- Mounts a 100 W servo motor across a robot's forearm and sets the tension of its belt.
- Datum: the motor's nominal axis; x along the forearm; z = 0 at the seat.
- Forearm: four ledges with M4 threads on a 50 mm square, in a recess 68 mm along x and 63 mm across.
- Motor, behind the seat: 40 mm square, pilot Ø30, two M4 on Ø46 on a diagonal; its M4 x 10 screws come through a 4 mm flange.
- The shaft points outward. The pulley's hub begins 11 mm above the seat, with screw heads allowed beside it.
- Belt pull at peak: about 32 N, along x. Travel needed: ±1.5 mm.
- Closed, warm interior, 300 off yearly.

Belt pull is small, so thread length sets the thickness: a 10 mm screw through the 4 mm flange leaves 6 mm. I use a 6 mm 6061 plate, tapped through, which also carries heat from the motor to the forearm. It stays 5 mm short of the pulley's hub.

The blank is laser-cut to 64 by 62 mm with 4 mm corner radii. In the recess that leaves 2 mm at each end, enough for ±1.5 mm of travel, and 0.5 mm of clearance at each side.

Four slots, 7.5 by 4.5 mm, lie over the ledges' threads, so the plate slides along the forearm before its screws are tightened. The screws have 0.25 mm of play at each side in the slots, so they keep the plate from turning before it meets the recess. The Ø30 pilot bore is milled after cutting, because a laser edge would not locate the motor well enough.

The part in CadQuery (millimetres):

```python
"""Bend motor plate."""

import cadquery as cq

LEAD = 0.5  # lead-in chamfers
CLEAR = {3: 3.4, 4: 4.5, 5: 5.5, 6: 6.6, 8: 9, 10: 11}

# The motor's pilot and its threads
PILOT = 30
PCD = 46
SCREW = 4
SCREWS = 2

TENSION = 1.5  # a motor plate slides this far each way to tighten its belt
BEND_PLATE = (64, 62, 6)
thickness = BEND_PLATE[2]

# Plate with the motor's pilot bore, led in from both sides
plate = (
    cq.Workplane("XY")
    .box(*BEND_PLATE, centered=(True, True, False))
    .edges("|Z")
    .fillet(4)
    .faces(">Z")
    .workplane()
    .hole(PILOT)
    .edges(cq.selectors.RadiusNthSelector(-1))
    .chamfer(LEAD)
)

# Motor threads
plate = (
    plate.faces(">Z")
    .workplane(origin=(0, 0, thickness))
    .polarArray(PCD / 2, -45, 360, SCREWS)
    .hole(SCREW)
)

# Slots along x, in which a motor plate slides to tighten its belt
slots = (
    cq.Workplane("XY")
    .rarray(50, 50, 2, 2)
    .box(CLEAR[4] + 2 * TENSION, CLEAR[4], 3 * thickness)
    .edges("|Z")
    .fillet(4 / 2)
)

result = plate.cut(slots)
```
